Body of a servo motor; it holds the wound core, joins two end shields and sheds 160 W to still air. Datum: shaft axis and front end face.
- Steel core: 122.15 mm diameter, 17 to 137 mm back, with a 4.2 mm keyway on top, floor at radius 58.8.
- Shields: end faces 164 mm apart; spigots 122.96 (front) and 119.96 (rear), 6.5 long. M5 screws at (58.5, 35.5) and each quarter turn, reaching in 11.2 front, 13.2 rear.
- Front flange: 130 square. Its M8 heads, 13 mm across, lie on the diagonals at radius 72.5.
- Socket pedestal, 41 square, on top at 65 from the axis, centred 142 back: M3 screws 7 either way along, 12 across; M4 earth screw at 130.5; 12 mm grommet at 150.
- Rating label on top, 39 along by 30 across, centred 54 back; it covers the dowel holes.
- Torque 30 N m; -20 to 105 °C.
- 10,000 a year.

The section is the same from end to end, so it is extruded in 6063, sawn and bored; the fins need no draft. A tube of 64 mm radius clears the M8 heads by 2 mm. Four finned blocks fill the sides out to 130 mm and hold the M5 threads. Grooves near those threads are only 2.2 mm deep, to leave metal round them. The top keeps a plain strip 43 mm wide for the pedestal.

The bores step down 123, 122 and 120 mm, so all are cut from the front in one chucking, and the last step stops the core. The 122 mm bore is 0.15 mm tight on the core. At 105 °C aluminium gains 0.12 mm on steel, so 0.03 mm still grips. Two holes of 3.98 mm above the keyway take 4 mm dowels as a backup: 30 N m at 61 mm is about 250 N on each.

The body alone does not shed the 160 W. Still air stagnates in grooves 3 mm wide or less, so only the outline counts, 0.08 m². At 105 °C in air of 40 °C, the hottest allowed, it gives off about 30 W by convection and 40 W by radiation, 90 W short. So the motor is rated on an aluminium mounting plate, 400 mm square and 20 mm thick, painted black except under the flange and with both faces open to the air, which draws the rest out through the front flange. At 70 °C the plate's 0.3 m² gives off about 100 W, and of the 35 °C left, the 90 W takes about 30 °C on its way along the body and through the flange. The rating label's designer is asked to print the plate's size and finish with the rating; on a smaller or bare plate the motor has to run at a lower load.

The model, in CadQuery:

```python
"""Housing.

z = 0 is the front flange's mounting face, 14 mm ahead of the housing's front end face; +z points forward and +y up.
It sheds about 70 W of the 160 W itself; the rest leaves through the front flange into a black aluminium plate, 400 x 400 x 20.
"""

import cadquery as cq
from math import cos, radians, sin, sqrt, tan

LEAD_IN = 0.5
TAP_DRILL = {3: 2.5, 4: 3.3, 5: 4.2, 6: 5.0}
PITCH = {3: 0.5, 4: 0.7, 5: 0.8, 6: 1.0, 8: 1.25}
DRILL_POINT = 140
FLANGE = 130
FLANGE_T = 14
AXIS_H = FLANGE / 2
TIE_AT = (58.5, 35.5)
TIE_THREAD = 15
HOUSING_L, TUBE_R, BLOCK_W = 164, 64, 84
MID_RIB_W, FIN_T, FIN_PITCH, FIRST_FIN, FINS, END_FIN_T = 7, 2, 4.7, 6.5, 7, 3.3
TOP_GROOVES = 4  # on each side of the plain strip
GROOVE_MAX, GROOVE_AT_SCREW, GROOVE_R, FIN_R = 8, 2.2, 0.7, 0.4
FLANK_GROOVES, FLANK_GROOVE_W, FLANK_GROOVE_DEPTH = (52.3, 56.6, 60.9), 2.3, 1
FRONT_REGISTER, REAR_REGISTER, REGISTER_L = 123, 120, 8
LEAD_HOLE_D, LEAD_HOLE_Z, EARTH_Z = 12, -164, -144.5
HOUSING_END_Z = -FLANGE_T - HOUSING_L
LABEL_Z = -68
DOWEL_HOLE = 3.98
DOWEL_PITCH = 20
DOWEL_PLACES = [LABEL_Z - DOWEL_PITCH / 2, LABEL_Z + DOWEL_PITCH / 2]
POWER_SOCKET_Z = -156
FOOT_AT = (7, 12)
SHEET_T, SHEETS, CORE_Z = 0.5, 240, -31
CORE_L = SHEET_T * SHEETS
CORE_END_Z = CORE_Z - CORE_L
STATOR_D = 122


def turned(point, angle):
    """The point turned about the origin."""
    c, s = cos(radians(angle)), sin(radians(angle))
    return point[0] * c - point[1] * s, point[0] * s + point[1] * c


def quarters(point):
    return [turned(point, 90 * k) for k in range(4)]


def corners(dx, dy):
    return [(dx, dy), (-dx, dy), (-dx, -dy), (dx, -dy)]


def lean(length, angle):
    return length * tan(radians(angle))


def revolved(points):
    """A solid turned about the z axis from points (radius, z)."""
    return cq.Workplane("XZ").polyline(points).close().revolve(360, (0, 0, 0), (0, 1, 0))


def drill_depth(size, thread):
    return thread + 3 * PITCH[size]


def tapped_hole(size, thread):
    """A blind tapped hole from z = 0 down, with the drill's point."""
    core, depth = TAP_DRILL[size] / 2, drill_depth(size, thread)
    return revolved([(0, 0), (size / 2, 0), (size / 2, -thread), (core, -thread), (core, -depth),
                     (0, -depth - lean(core, 90 - DRILL_POINT / 2))])


TIE_POINTS = quarters(TIE_AT)
FOOT_POINTS = corners(*FOOT_AT)


def rounded_groove(width, height, radius, angle, x, y):
    """A rounded rectangle at (x, y), turned about the housing's axis."""
    place = cq.Location((0, 0, 0), (0, 0, 1), angle) * cq.Location((x, y, 0))
    return cq.Sketch().rect(width, height).vertices().fillet(radius).moved(place)


def housing_extrusion():
    """The extrusion: a tube with four finned blocks; the grooves stop short over the screws."""
    edges = [MID_RIB_W / 2, *(FIRST_FIN + k * FIN_PITCH + side * FIN_T / 2 for k in range(FINS) for side in (-1, 1)), BLOCK_W / 2 - END_FIN_T]
    grooves = [((a + b) / 2, b - a) for a, b in zip(edges[::2], edges[1::2])]
    cuts = []
    for angle in (0, 90, 180, 270):
        for side in (-1, 1):
            for at, width in grooves[-TOP_GROOVES:] if angle == 90 else grooves:
                over_screw = abs(side * at - TIE_AT[1]) < FIN_PITCH
                depth = GROOVE_AT_SCREW if over_screw else min(AXIS_H - sqrt(TUBE_R ** 2 - at ** 2), GROOVE_MAX)
                cuts.append(rounded_groove(2 * depth, width, GROOVE_R, angle, AXIS_H, side * at))
            for at in FLANK_GROOVES:
                cuts.append(rounded_groove(FLANK_GROOVE_W, 2 * FLANK_GROOVE_DEPTH, LEAD_IN, angle, at, side * BLOCK_W / 2))

    end = cq.Workplane("XY", origin=(0, 0, HOUSING_END_Z))
    return (
        end.circle(TUBE_R).extrude(HOUSING_L)
        .union(end.rect(FLANGE, BLOCK_W).extrude(HOUSING_L))
        .union(end.rect(BLOCK_W, FLANGE).extrude(HOUSING_L))
        .cut(end.placeSketch(*cuts).extrude(HOUSING_L))
        .edges("|Z")
        .filter(lambda e: max(abs(e.Center().x), abs(e.Center().y)) > AXIS_H - 0.01)
        .fillet(FIN_R)
    )


HOUSING_BORE = [(FRONT_REGISTER / 2 + LEAD_IN, -FLANGE_T), (FRONT_REGISTER / 2, -FLANGE_T - 2 * LEAD_IN), (FRONT_REGISTER / 2, -FLANGE_T - REGISTER_L),
                (STATOR_D / 2, -FLANGE_T - REGISTER_L - 2), (STATOR_D / 2, CORE_END_Z), (REAR_REGISTER / 2, CORE_END_Z),
                (REAR_REGISTER / 2, HOUSING_END_Z + 2 * LEAD_IN), (REAR_REGISTER / 2 + LEAD_IN, HOUSING_END_Z)]
TOP_HOLES = [*((3, y, POWER_SOCKET_Z + x) for x, y in FOOT_POINTS), (4, 0, EARTH_Z), (LEAD_HOLE_D, 0, LEAD_HOLE_Z), *((DOWEL_HOLE, 0, z) for z in DOWEL_PLACES)]
# FOOT_AT runs across the housing in its second number

thread = tapped_hole(5, TIE_THREAD)
housing = housing_extrusion().cut(revolved([(0, -FLANGE_T), *HOUSING_BORE, (0, HOUSING_END_Z)]))
for x, y in TIE_POINTS:
    for z, flip in ((-FLANGE_T, 0), (HOUSING_END_Z, 180)):
        housing = housing.cut(thread.rotate((0, 0, 0), (1, 0, 0), flip).translate((x, y, z)))
for d, x, z in TOP_HOLES:  # under the pedestal and the label
    housing = housing.cut(cq.Workplane("XZ", origin=(x, AXIS_H, z)).circle(d / 2).extrude(10))

result = housing
```
